- Closes the front of a small servo motor, carries its front bearing and bolts it to the machine. 50,000 a year.
- Datum: mounting face and shaft axis; "behind" is toward the motor. Places and angles are seen from the machine, x to the right and y up.
- Machine: flange 60 mm square, four M5 on a 70 mm circle, pilot 50 h7, 3 mm high. The face must stay clear.
- Housing: starts 9 mm behind, bore 53 H6, four M3 threads at (27, 17) mm and every 90° from there. The joint keeps out splashes.
- Bearing 15 x 35 x 11, from 4 to 15 mm behind. A retainer clamps its outer ring from the rear with three M2.5 screws, 21 mm from the axis at 30°, 150° and 270°.
- Seal carrier: 47 mm disc, seated 2.5 mm behind, with a 30 mm spigot and three M2.5 screws at 21 mm, at 90°, 210° and 330°.
- Loads: 253 N across the bearing, 98 N forward, 3.82 N m of torque.
- Oil in front of it, about 100 °C.

The part needs a flange, a pilot, a recess and a bearing seat round one axis. Milling that from solid is slow at 50,000 a year, so it is die-cast in A380 with 0.5 mm of stock on the fits, then turned from both sides.

The spigot is 52.99 mm, 0.01 under the housing's bore, and carries an O-ring groove 0.8 deep. The bearing seat ends 0.15 mm short of the ring's rear face, so the retainer clamps the ring and not the shield.

Six cored pockets between seat and spigot keep the walls even, and the small screws run in the ribs between them. All six M2.5 holes are blind, so none lets oil into the motor. The M3 heads are 3 mm high and sit in notches 3.8 mm deep, which keeps them 0.8 mm below the mounting face.

The recess leaves the pilot a rim about 1 mm thick. It centres the motor but should not be knocked.

The model, in build123d:

```python
"""Front shield."""

from math import atan2, cos, degrees, hypot, radians, sin, tan
from build123d import *

FRAME, FLANGE_T, FLANGE_R = 60, 7.5, 5
MOUNT_PCD, MOUNT_D = 70, 5.5
PILOT_D, PILOT_H = 49.99, 3
FLAT, WAIST_D, EDGE_R = 40, 61, 1.2
HOUSING_FRONT = -9
TIE_U, TIE_V = 27, 17  # the body screws stand round like a pinwheel
TIE_R, TIE_ANGLE = hypot(TIE_U, TIE_V), degrees(atan2(TIE_V, TIE_U))
TIES = [TIE_ANGLE + 90 * k for k in range(4)]
NOTCH_R = 3.1
FRONT_NOTCH = 3.8
CLEAR = {2: 2.4, 2.5: 2.9, 3: 3.4}
PITCH = {2: 0.4, 2.5: 0.45, 3: 0.5, 4: 0.7}
STOCK = 0.5
LEAD_IN = 0.5
SHIELD_PLAY = 0.01  # the shields' spigots, js6 in bores of H6, centre the rotor in the stator
CAST_DRAFT = 1.5
CORE_DRAFT = 3
CAST_R = 0.6
GROOVE_W = 1.3
GROOVE_DEPTH = 0.8
RECESS_D, RECESS_FLOOR = 48, -2.5
FRONT_BORE, FRONT_GROOVE = 53, -11.3
FRONT_BEARING, FRONT_BEARING_Z = (15, 35, 11), -4  # 6202
FRONT_END = FRONT_BEARING_Z - FRONT_BEARING[2]
SHIELD_END = FRONT_END + 0.15  # the outer ring stands proud, so that the retainer clamps it
SEAT_PLAY = 0.01
WEB_HOLE = 30
SEAL_SCREW_R, SEAL_SCREWS, SEAL_THREAD_L = 21, (90, 210, 330), 5.3
RETAINER_SCREWS = (30, 150, 270)
RETAINER_THREAD_L = 6.7


def polar(r, angle):
    return r * cos(radians(angle)), r * sin(radians(angle))


def around(r, angles):
    """Places on a circle, each turned to face outward."""
    return Locations(*[Location(polar(r, a), a) for a in angles])


def outline_through(corners, plane=Plane.XY):
    """A closed outline; a third number rounds that corner."""
    with BuildSketch(plane) as outline:
        Polygon(*[c[:2] for c in corners], align=None)
        for x, y, radius in (c for c in corners if len(c) == 3):
            fillet(outline.vertices().sort_by_distance((x, y, 0))[0], radius)
    return outline.sketch


def half_section(*corners):
    """The outline (radius, z) of a round piece."""
    return outline_through(corners, Plane.XZ)


def ring_section(inner_d, outer_d, z0, z1):
    return half_section((inner_d / 2, z0), (outer_d / 2, z0), (outer_d / 2, z1), (inner_d / 2, z1))


def edges_at(part, z, inner=0, outer=FRAME):
    """The edges that lie flat at that height, between two radii."""
    return part.edges().filter_by(lambda e: all(abs(p.Z - z) < 0.01 and inner <= hypot(p.X, p.Y) <= outer for p in e.positions([0, 0.5, 1])))


def tap_hole(size, thread_l):
    """A blind tapped hole, downward from the place: the thread, and the drill's lead below it."""
    core, depth = (size - PITCH[size]) / 2, thread_l + 3 * PITCH[size]
    with BuildPart() as hole:
        revolve(half_section((0, 0), (size / 2, 0), (size / 2, -thread_l), (core, -thread_l), (core, -depth), (0, -depth - core * tan(radians(20)))), Axis.Z)
    return hole.part


def body_outline(z=0):
    """The body's section."""
    with BuildSketch(Plane.XY.offset(z)) as outline:
        Circle(WAIST_D / 2)
        Rectangle(FRAME, FRAME, mode=Mode.INTERSECT)
        Rectangle(FRAME, FLAT)
        Rectangle(FLAT, FRAME)
        fillet(outline.vertices(), EDGE_R)
    return outline.sketch


def front_shield_casting():
    spigot, seat, end = FRONT_BORE / 2 + STOCK, FRONT_BEARING[1] / 2 - STOCK, SHIELD_END - STOCK
    web, rim, pocket = FRONT_BEARING_Z - STOCK, PILOT_H + STOCK, RECESS_FLOOR - 2.8
    with BuildPart() as casting:
        with BuildSketch(Plane.XY.offset(-FLANGE_T)):
            RectangleRounded(FRAME, FRAME, FLANGE_R)
        extrude(amount=FLANGE_T + STOCK, taper=CAST_DRAFT)
        extrude(body_outline(-FLANGE_T), amount=HOUSING_FRONT - STOCK + FLANGE_T, taper=CORE_DRAFT)
        revolve(half_section((0, rim), (PILOT_D / 2 + STOCK, rim), (PILOT_D / 2 + STOCK + 0.2, STOCK, 0.8), (spigot + 0.2, STOCK), (spigot + 0.2, HOUSING_FRONT), (spigot, end), (0, end)), Axis.Z)
        # recess for the seal carrier, hole for the shaft, bearing seat
        revolve(half_section((0, rim), (RECESS_D / 2 + 0.05, rim), (RECESS_D / 2 - 0.3, RECESS_FLOOR, 0.2), (WEB_HOLE / 2 - STOCK, RECESS_FLOOR), (WEB_HOLE / 2 - STOCK - 0.2, web),
                             (seat - 0.35, web, 0.8), (seat + 0.15, end), (0, end)), Axis.Z, mode=Mode.SUBTRACT)
        # six cored pockets between hub and spigot; the screws run in the ribs between them
        with BuildSketch(Plane.XY.offset(end)) as pockets:
            Circle(spigot - 2.5)
            Circle(seat + 2.9, mode=Mode.SUBTRACT)
            with around(SEAL_SCREW_R, SEAL_SCREWS + RETAINER_SCREWS):
                Rectangle(10, 6, mode=Mode.SUBTRACT)
            fillet(pockets.vertices(), 1.6)
        extrude(amount=pocket - end, taper=CORE_DRAFT, mode=Mode.SUBTRACT)
        fillet(edges_at(casting, pocket), 0.8)
        fillet(edges_at(casting, HOUSING_FRONT - STOCK, outer=spigot + 0.5), CAST_R)
        # lightening pockets in the thick corners, open toward the housing
        with BuildSketch(Plane.XY.offset(HOUSING_FRONT - STOCK)):
            with PolarLocations(0, 4):
                with Locations((TIE_U, 3 - TIE_V)):
                    SlotCenterToCenter(6, 3, rotation=90)
                with Locations((TIE_U, TIE_V - 6)):
                    Circle(1.5)
        extrude(amount=4.5, taper=CORE_DRAFT + 1, mode=Mode.SUBTRACT)
        with BuildSketch(Plane.XY.offset(STOCK)):
            for k, angle in enumerate(TIES):
                with Locations(Location(polar(TIE_R, angle), 90 * k) * Pos(3, 0)):
                    SlotCenterToCenter(6, 2 * NOTCH_R + 0.2)
        extrude(amount=-FRONT_NOTCH - STOCK, taper=CORE_DRAFT, mode=Mode.SUBTRACT)
        with Locations((0, 0, -FLANGE_T)), PolarLocations(MOUNT_PCD / 2, 4, 45):
            Cone(MOUNT_D / 2 - 0.75, MOUNT_D / 2 - 0.3, FLANGE_T + STOCK, align=(Align.CENTER, Align.CENTER, Align.MIN), mode=Mode.SUBTRACT)
    return casting.part


pilot, spigot, seat = PILOT_D / 2, (FRONT_BORE - SHIELD_PLAY) / 2, (FRONT_BEARING[1] + SEAT_PLAY) / 2
with BuildPart() as shield:
    add(front_shield_casting())
    # mounting face and pilot
    revolve(half_section((45, 0), (pilot, 0), (pilot, PILOT_H - 0.3), (pilot - 0.3, PILOT_H), (0, PILOT_H), (0, 5), (45, 5)), Axis.Z, mode=Mode.SUBTRACT)
    # housing face, spigot, bearing seat and the seal carrier's pilot
    revolve(half_section((45, HOUSING_FRONT), (spigot, HOUSING_FRONT), (spigot, SHIELD_END + LEAD_IN), (spigot - LEAD_IN, SHIELD_END), (seat + LEAD_IN, SHIELD_END), (seat, SHIELD_END + LEAD_IN),
                         (seat, FRONT_BEARING_Z), (WEB_HOLE / 2, FRONT_BEARING_Z), (WEB_HOLE / 2, 0), (0, 0), (0, SHIELD_END - 2), (45, SHIELD_END - 2)), Axis.Z, mode=Mode.SUBTRACT)
    revolve(ring_section(FRONT_BORE - 2 * GROOVE_DEPTH, FRAME, FRONT_GROOVE - GROOVE_W, FRONT_GROOVE), Axis.Z, mode=Mode.SUBTRACT)
    with PolarLocations(MOUNT_PCD / 2, 4, 45):
        CounterSinkHole(MOUNT_D / 2, MOUNT_D / 2 + 0.25, counter_sink_angle=90)
    with around(TIE_R, TIES):
        Hole(CLEAR[3] / 2)
    # blind, so that no hole leads from outside into the motor
    with Locations((0, 0, RECESS_FLOOR)), around(SEAL_SCREW_R, SEAL_SCREWS):
        add(tap_hole(2.5, SEAL_THREAD_L), mode=Mode.SUBTRACT)
    with around(SEAL_SCREW_R, RETAINER_SCREWS), Locations(Location((0, 0, SHIELD_END), (180, 0, 0))):
        add(tap_hole(2.5, RETAINER_THREAD_L), mode=Mode.SUBTRACT)

result = shield.part
```
